A patient or therapist turns an upright adjusting screw with a T-handle. This rod joins the two and puts the handle where a hand has room.

Datum is the top of the screw's head. The head has an 8.05 mm socket, 11 deep, with a 3 mm cross pin 5 mm below the top. The handle has a socket 24 deep with a 3 mm pin 18 mm above its lower face. That pin runs along the handle's 60 mm bar, which lies at right angles to the lower pin. The grip begins about 12 mm above the handle's lower face.

A lifting link stands in front. At its highest its face is 21 mm from the screw's axis at datum height, and slopes away upward at 46 degrees. Leave 50 mm between grip and link. Turning takes about 1.5 N m. The rod is in plain view and gets disinfected. 200 a year.

Hand room sets the length. At 124 mm, the handle's lower face stands 89 above the screw's head and the grip about 101. There the link's face is 21 + 101 x 0.97 = 119 mm from the axis. Less about 31 for the turning grip, that leaves roughly 88 mm level, or 63 square to the sloping face. A rod of 100 would leave about 46, which is too little.

The screw's socket sets the diameter at 8. Torsion is small: 16 x 1500 / (π x 8³) = 15 MPa in the plain rod.

Stainless 303 stands disinfectant and turns and drills easily; the rod is polished because it shows. The two 3 mm holes are 6 mm from each end and at right angles, as the pins lie. Chamfers of 0.5 lead both ends into their sockets.

The model, in OpenSCAD:

```openscad
// Handle rod. z = 0 is its lower end, on the floor of the screw's socket, 11 below the top of the screw's head.

$fn = 96;

LEAD = 0.5;  // lead-in of the rod's ends
SCREW_SOCKET = 11;
SCREW_PIN = 5;
ROD_D = 8;
ROD_L = 124;
HANDLE_SOCKET = 24;
HANDLE_PIN = 18;
ROD_PINS = [SCREW_SOCKET - SCREW_PIN, ROD_L - HANDLE_SOCKET + HANDLE_PIN];
PIN_R = 1.5;
eps = 0.1;

module rod_blank() {
    rotate_extrude()
        polygon([
            [0, 0],
            [ROD_D / 2 - LEAD, 0],
            [ROD_D / 2, LEAD],
            [ROD_D / 2, ROD_L - LEAD],
            [ROD_D / 2 - LEAD, ROD_L],
            [0, ROD_L]
        ]);
}

module pin_hole() {
    cylinder(r = PIN_R, h = ROD_D + 2 * eps, center = true);
}

difference() {
    rod_blank();
    translate([0, 0, ROD_PINS[0]]) rotate([90, 0, 0]) pin_hole();
    translate([0, 0, ROD_PINS[1]]) rotate([0, 90, 0]) pin_hole();
}
```
